Slung under a rescue quadcopter, this floor carries a battery of 74 × 180 × 65 mm and 1.93 kg, which presses with 340 N in a hard landing. From the hub's axis, with x to the left and y to the rear, it hangs on four M3 posts at x = ±44, y = −44 and 94 mm; the battery's centre is at y = 36 mm, on two pads 164 mm long, held by 20 mm straps at y = −18 and 66 mm and by 6 mm round stops at x = ±20, y = −57 and 132 mm. A float release is screwed underneath at x = ±12, y = −3 and 19 mm, and a 42 × 28 mm radio receiver sits at x = −85, y = 0; the camera mount begins at y = −75 mm, salt water must run off, and 50 are needed a year.

All neighbours meet one level, so a flat plate does it: phenolic laminate, 4 mm, routed and drilled. It doesn't corrode, and at 50 a year it needs no tool.

The plate is 96 mm wide and runs from y = −63 to 138 mm, 3 mm past the stops at each end. Rounded ears reach out round the posts, and a 34 mm wide wing carries the receiver.

Two windows, 32 mm wide, save mass and let water out. They lie near the ends. The middle, where the plate bends most, stays whole apart from screw holes and strap slots.

The rear edge of the front window is critical, because strap slots cut the same section. About 56 mm of width remains there. The front posts carry 143 N at 28 mm from it; less the 62 N that the pads press ahead of it, 15 mm away on average, the moment is 3.1 N m: 3100/(56 × 4²/6) = 21 MPa. Round the posts it will be higher, which a load test must show.

Strap slots of 4 × 25 mm start right at the battery's sides, so the straps pull straight down.

CAD program (CadQuery, mm):

```python
"""Battery tray."""

import cadquery as cq

M3_CLEAR = 3.4
PLATE_CORNER = 4
SPACER_D = 6
RAIL_X = 30
RAIL_CLAMP_SCREW = 14
TRAY_CLAMP_YS = (-44, 94)
TRAY_T, TRAY_W, TRAY_FRONT, TRAY_REAR, TRAY_EAR_D, WING_X, WING_W = 4, 96, -63, 138, 20, -108, 34
TRAY_WINDOWS = ((-32, 32), (107, 30))  # middle and length; between them, where it bends most, the tray is whole
TRAY_WINDOW_W = 32
BATTERY_SIZE = (74, 180, 65)
BATTERY_Y = 36
STRAP_YS = (-18, 66)
STRAP_SLOT = (4, 25)
STOP_X = 20
STOP_PLAY = 3
POST_X = RAIL_X + RAIL_CLAMP_SCREW
STOP_YS = (BATTERY_Y - (BATTERY_SIZE[1] + SPACER_D) / 2, BATTERY_Y + (BATTERY_SIZE[1] + SPACER_D) / 2 + STOP_PLAY)
RELEASE_Y = 8
RELEASE_SCREWS = (24, 22)
BOTH = (-1, 1)


def square(pitch_x, pitch_y, y=0):
    return [(i * pitch_x / 2, y + j * pitch_y / 2) for j in BOTH for i in BOTH]


POSTS = [(s * POST_X, y) for y in TRAY_CLAMP_YS for s in BOTH]
STOPS = [(s * STOP_X, y) for y in STOP_YS for s in BOTH]
HOUSING_SCREWS = square(*RELEASE_SCREWS, RELEASE_Y)

tray = (
    cq.Workplane("XY")
    .moveTo(0, (TRAY_FRONT + TRAY_REAR) / 2)
    .rect(TRAY_W, TRAY_REAR - TRAY_FRONT)
    .extrude(TRAY_T)
    # carries the control receiver, clear of the frame
    .moveTo(WING_X / 2, 0)
    .rect(-WING_X, WING_W)
    .extrude(TRAY_T)
    # ears round the posts
    .pushPoints([(0, y) for y in TRAY_CLAMP_YS])
    .slot2D(2 * POST_X + TRAY_EAR_D, TRAY_EAR_D)
    .extrude(TRAY_T)
    .edges("|Z")
    .fillet(PLATE_CORNER)
)

for y, length in TRAY_WINDOWS:
    window = (
        cq.Workplane("XY")
        .moveTo(0, y)
        .rect(TRAY_WINDOW_W, length)
        .extrude(TRAY_T)
        .edges("|Z")
        .fillet(PLATE_CORNER)
    )
    tray = tray.cut(window)

tray = (
    tray
    .pushPoints([(s * (BATTERY_SIZE[0] + STRAP_SLOT[0]) / 2, y) for y in STRAP_YS for s in BOTH])
    .slot2D(STRAP_SLOT[1], STRAP_SLOT[0], 90)
    .cutBlind(TRAY_T)
    .pushPoints(POSTS + STOPS + HOUSING_SCREWS)
    .circle(M3_CLEAR / 2)
    .cutBlind(TRAY_T)
)

result = tray
```
